At the end of each finger's chain one part must take the push of two wires and pass it to a silicone stall on the finger. 400 a year. Origin: rear face, x forward, z away from the skin.

The segment behind tilts up to 32° about y at z = -4.5. Two hooks on it, y = 2.2 to 5.4 and z = 1.5 to 5.2, curve about that line over 39°, with a 4.4 mm track between them and room for a crossing 1 x 6 stop pin, which stands at x = -2.46, z = 3.53 while the joint is straight. Ahead of x = 3.8 the hooks keep only y = 3.4 to 5.4. An arched shroud above them, 10.8 mm wide and open 6.1 mm wide round the wires, reaches in up to 5.8 mm. The segment itself is 13.6 mm wide, and 17.4 over its wings.

The 1.2 mm wires come in at z = 7, y = ±0.65, and push or pull with 50 N. They end in a brass collar, 8 mm across and 5 long, whose M2.5 clamping screw comes up from the finger's side. The same screw pulls up the stall's roof, which lies under z = 2. A cap with two 1.2 mm pegs, 6.4 mm apart at z = 5, closes the front. Keep it under 16 mm long from the origin forward; what reaches back into the neighbour comes on top.

PA12, powder printed lying down: the curved tracks need no tool, and the layers run along the tongue that carries the pull.

The rear has two tracks for the neighbour's hooks, a socket for its shroud and a tongue, 4 mm wide and 3.7 high, that reaches back between them over 39° and is drilled for the stop pin. It adds 6.1 mm behind the origin to the 14 ahead of it. A belly below forms the tracks' floor and ends on a slant, ahead of which the underside is free for the stall's roof.

The collar drops from below into a pocket 8.4 mm wide and 5.2 long, so it can be fitted once the chain is joined, and its screw faces the finger. The wires press it flat against the pocket's end walls, at under 2 MPa for 50 N.

Two pairs of wings with openings lock the silicone along most of the 14 mm length, so the screw isn't its only hold. In the front face, a 1.5 mm hole and a slot take the cap's pegs; the slot forgives an error in their spacing.

The part in CadQuery (millimetres):

```python
"""Tip."""

import math
import cadquery as cq

FIT = 0.25  # between printed pieces that move on each other
STRIP = 2
WIRE_Z = 7
WIRE_Y = 0.65
WIRE_BORE = 1.5
SEAM, EDGE = 0.05, 0.6  # each end face stands back by SEAM
BOSS_R, COLLAR_R, COLLAR_Z, SOCKET_Z, SOCKET_LOW, SOCKET_FLOOR, LEAD_IN = 2.8, 5.4, 7.1, 7.3, 6.35, 0.95, 0.3
TONGUE_Y, HOOK_Y, HOOK_TOP, TRACK_PLAY, TRACK_BED = 2, 3.2, 5.2, 0.2, 0.1  # half widths of the tongue and of its pin's way, their top at the seam, the play beside and under them
HOOK_PIN_D = 1
HOOK_PIN_L = 6
HOOK_PIN_Z = 3.9
NARROW_L = 7
TIP_L = 14
BELLY_Y = 6.5
BELLY_LOW = -1
BELLY_H = 4.4
TIP_BELLY = (4.9, 6.8)
WING_L, WING_T, WING_Z, WING_HOLE, WING_SPAN, BARB, STUD_X = 5.6, 1, 2, 1.2, 2.8, 0.8, 1.2
ANCHOR_X = 7.2
ANCHOR_L = 5
ANCHOR_D = 8
CAP_PEG_Y = 3.2
CAP_PEG_Z = 5
CAP_PEG_D = 1.5
CAP_PEG_PLAY = 0.3
TIP_SEAM = 0.5
CLAMP_OFF = 0.7
BACK, SHOULDER, WAIST = 6.75, 6.8, 5.9  # the section of a segment: radius of its back, half widths at shoulder and waist
CENTRE, LOW, SWEEP, PIN = -4.5, 1.5, 39, 17  # the joint: the height it turns about, the underside of hooks and tongue at the seam, the angle that they reach round the centre, and the pin's angle behind the seam


def across(x, y=0, z=0):
    """The plane square to X through that point."""
    return cq.Workplane("YZ", origin=(x, y, z))


def block(x0, x1, y0, y1, z0, z1):
    return cq.Workplane("XY", origin=(x0, y0, z0)).box(x1 - x0, y1 - y0, z1 - z0, centered=False)


def arch(x):
    """A segment's section at x: round back, thick shoulders, a waist above the wings."""
    crown = BACK * math.sqrt(0.5)
    half = [(WAIST, STRIP), (SHOULDER, WIRE_Z - 0.5), ((SHOULDER + BACK) / 2 * 0.92, WIRE_Z + BACK * 0.4), (crown, WIRE_Z + crown)]
    points = [*half, (0, WIRE_Z + BACK), *[(-y, z) for y, z in half[::-1]]]
    return across(x).moveTo(*points[0]).spline(points[1:], includeCurrent=True).close()


def vault(x, r, centre, low):
    """A section at x with a round top and straight sides."""
    return (
        across(x, 0, centre)
        .moveTo(-r, low - centre)
        .lineTo(r, low - centre)
        .lineTo(r, 0)
        .threePointArc((0, r), (-r, 0))
        .close()
    )


def turn(z, length):
    """The angle of that length round the joint's centre, at height z."""
    return math.degrees(length / (z - CENTRE))


def runner(y0, y1, z0, z1, start, end):
    """A bar that is curved about the joint's centre from one angle to the other, and has this section at the seam."""
    return (
        across(0)
        .moveTo(y0, z0)
        .rect(y1 - y0, z1 - z0, centered=False)
        .revolve(end - start, (0, CENTRE), (1, CENTRE))
        .rotate((0, 0, CENTRE), (0, 1, CENTRE), start)
    )


def track(y0, y1):
    """The room for a hook. It slides on its floor while the wires push, and under its roof while they pull."""
    end = SWEEP + turn(HOOK_TOP, TRACK_PLAY)
    nose = (HOOK_TOP - CENTRE) * math.sin(math.radians(SWEEP)) + TRACK_PLAY
    bar = runner(y0, y1, LOW - TRACK_BED, HOOK_TOP + FIT, 0, end)
    return bar.intersect(block(-nose, nose, y0, y1, BELLY_LOW, WIRE_Z))


def pin_seat():
    """The middle of the pin in a tongue."""
    r, angle = HOOK_PIN_Z - CENTRE, math.radians(PIN)
    return (-r * math.sin(angle), 0, CENTRE + r * math.cos(angle))


def pin_room():
    """The notch in the hooks' noses, which in other segments clears a further stop pin; here the tracks stay filled there."""
    start = NARROW_L + pin_seat()[0] - HOOK_PIN_D / 2 - FIT + TRACK_PLAY
    return block(start, NARROW_L, -HOOK_Y, HOOK_Y, BELLY_LOW, HOOK_TOP + 1)


def collar_end():
    """All behind the front end of the neighbour's shroud, which slants from its lower edge up to the roof."""
    roof = NARROW_L - SOCKET_FLOOR
    return (
        cq.Workplane("XZ")
        .polyline([(-1, SOCKET_LOW), (roof - 1.7, SOCKET_LOW), (roof, COLLAR_Z + COLLAR_R - 1), (roof, 15), (-1, 15)])
        .close()
        .extrude(10, both=True)
    )


def socket():
    """The socket round the boss that guides the wires, and under it the tracks of the two hooks."""
    tracks = track(TONGUE_Y, COLLAR_R + FIT).cut(pin_room()).mirror("XZ", union=True)
    return (
        vault(-1, COLLAR_R + FIT, SOCKET_Z, SOCKET_LOW)
        .extrude(NARROW_L + 1)
        .intersect(collar_end())
        .cut(vault(-1, BOSS_R, WIRE_Z, 0).extrude(NARROW_L + 1))
        .union(tracks)
    )


def tongue():
    """Reaches back between the hooks into the link behind. As each link has its nose in a track of the other, the gap opens only by turning about its centre."""
    pin = cq.Workplane("XZ", origin=pin_seat()).circle(HOOK_PIN_D / 2).extrude(HOOK_PIN_L / 2, both=True)
    return (
        runner(-TONGUE_Y, TONGUE_Y, LOW, HOOK_TOP, -SWEEP, 1)
        .faces("<X")
        .edges("not |Y")
        .chamfer(LEAD_IN)
        .cut(pin)
    )


def wings():
    """Two wings about x = 0, each with openings and a barb for the silicone."""
    stud_y = WAIST + WING_SPAN / 2
    holes = cq.Workplane("XY").pushPoints([(-STUD_X, stud_y), (STUD_X, stud_y)]).circle(WING_HOLE / 2).extrude(5)
    return (
        across(-WING_L / 2, WAIST, WING_Z)
        .polyline([(-0.6, 0), (WING_SPAN, 0), (WING_SPAN, WING_T + BARB / 2), (WING_SPAN - BARB, WING_T + BARB / 2), (WING_SPAN - BARB, WING_T), (-0.6, WING_T)])
        .close()
        .extrude(WING_L)
        .cut(holes)
        .mirror("XZ", union=True)
    )


def tip_belly():
    """The floor of the last hooks' tracks."""
    foot, top = TIP_BELLY
    return (
        cq.Workplane("XZ")
        .polyline([(SEAM, BELLY_LOW), (foot, BELLY_LOW), (top, STRIP), (SEAM, STRIP)])
        .close()
        .extrude(BELLY_Y, both=True)
    )


def make_tip():
    tip = arch(SEAM).extrude(TIP_L - 2 * SEAM)
    tip = tip.faces("<X or >X").edges("not %LINE").fillet(EDGE / 2)
    for x in (NARROW_L / 2, TIP_L - NARROW_L / 2):
        tip = tip.union(wings().translate((x, 0, 0)))
    tip = tip.union(block(SEAM, NARROW_L, -BELLY_Y, BELLY_Y, STRIP, BELLY_H)).union(tip_belly())

    tip = tip.cut(socket())
    for side in (1, -1):  # the figure-of-eight way of the two wires
        tip = tip.cut(across(-1, side * WIRE_Y, WIRE_Z).circle(WIRE_BORE / 2).extrude(TIP_L + 1))

    pegs = (  # a hole and a slot for the cap's pegs
        across(TIP_L, 0, CAP_PEG_Z)
        .moveTo(CAP_PEG_Y, 0)
        .circle(CAP_PEG_D / 2)
        .moveTo(-CAP_PEG_Y, 0)
        .slot2D(CAP_PEG_D + 2 * CAP_PEG_PLAY, CAP_PEG_D)
        .extrude(ANCHOR_X + ANCHOR_L - TIP_L)
    )
    tip = tip.cut(pegs).union(tongue())

    pocket, axis = ANCHOR_D / 2 + 0.2, WIRE_Z - CLAMP_OFF  # for the wire anchor, open toward the finger
    tip = tip.cut(across(ANCHOR_X - 0.1, 0, axis).circle(pocket).extrude(ANCHOR_L + 0.2))
    tip = tip.cut(block(ANCHOR_X - 0.1, ANCHOR_X + ANCHOR_L + 0.1, -pocket, pocket, 0, axis))

    flank = SHOULDER + TIP_SEAM / 5
    seams = across(0, 0, WIRE_Z - 0.5).pushPoints([(flank, 0), (-flank, 0)]).circle(TIP_SEAM / 2).extrude(TIP_L)
    return tip.cut(seams)  # a seam along each flank


result = make_tip()
```
